- Job: the vacuum wall between a small flange and the ceramic seal of a four-pin power feedthrough. It also carries the plug's shell.
- Datum: the shoulder inside the flange's seat, z = 0, outward positive.
- Flange: seat bore 18.1 mm, back face at z = 4.5, opening 16 mm.
- Six M4x16 cap screws on a 27 mm circle, heads 7 mm across and 4 mm high, must slip in sideways behind the flange once the body is in place.
- Seal sleeve: 17 mm outside, 16 mm bore, 0.5 mm wall, inner end at z = 34. It flexes and must not be overheated when joined.
- Plug shell: 31.8 mm outside, foot at z = 32.5, with a recess 27 mm across and 1 mm deep.
- Pins and their ceramics pass through within a 13.5 mm circle.
- Vacuum of 1e-10 mbar inside, air outside, bake at 250 °C.
- 200 a year.

The body must be leak-tight, weldable at three places and bakeable, so it is 316L, turned from bar in two chuckings.

The bore is 16 mm throughout, in line with flange and sleeve. The neck is 18 mm outside, a loose fit in the flange's seat; its 1 mm wall sees only about 1 MPa from the atmosphere.

The screws set the neck's length. Each is 20 mm long with its head. The neck runs straight to z = 23.5 and only then flares, which leaves 20.2 mm behind the flange at the heads' inner edge.

The flare ends in a 31 mm rim that backs the plug shell, and a 26.9 mm spigot centres it. The outer end is a thin lip, 18.5 mm outside, with a 17.1 mm seat 0.5 mm deep. Its 0.7 mm wall is close to the sleeve's 0.5 mm, so a small weld melts both evenly.

CAD program (FreeCAD, mm):

```python
"""Power body."""

import FreeCAD as App
import Part
from FreeCAD import Vector

BODY_D = 18
BODY_BORE = 16
BODY_NECK_L = 23.5
POWER_BODY_L = 34.5
WELD_LIP_D = 18.5
WELD_LIP_L = 1.5
SEAL_SEAT_D = 17.1
SEAL_SEAT = 0.5
POWER_CONE_D, POWER_CONE_L, POWER_RIM_D, POWER_RIM_L = 29, 6.5, 31, 2.5
SPIGOT_D = 27


def turned(profile):
    """A solid of revolution from (radius, z) corners."""
    points = [Vector(r, 0, z) for r, z in profile]
    face = Part.Face(Part.makePolygon(points + points[:1]))
    return face.revolve(Vector(0, 0, 0), Vector(0, 0, 1), 360)


def body_outside(flare, length):
    """Neck, flare and weld lip of a feedthrough body, from its flange outward."""
    return [(BODY_D / 2, 0), (BODY_D / 2, BODY_NECK_L), *[(d / 2, BODY_NECK_L + z) for d, z in flare],
            (flare[-1][0] / 2, length - WELD_LIP_L), (WELD_LIP_D / 2, length - WELD_LIP_L), (WELD_LIP_D / 2, length)]


RIM_END = POWER_CONE_L + POWER_RIM_L
POWER_OUTSIDE = body_outside([(POWER_CONE_D, POWER_CONE_L), (POWER_RIM_D - 1, POWER_CONE_L), (POWER_RIM_D, POWER_CONE_L + 0.5),
                              (POWER_RIM_D, RIM_END - 0.5), (POWER_RIM_D - 1, RIM_END), (SPIGOT_D - 0.1, RIM_END)], POWER_BODY_L)
outside = POWER_OUTSIDE

length = outside[-1][1]
body = turned([(BODY_BORE / 2, 0), *outside, (SEAL_SEAT_D / 2, length),
               (SEAL_SEAT_D / 2, length - SEAL_SEAT), (BODY_BORE / 2, length - SEAL_SEAT)])

result = body
Part.show(result)
```
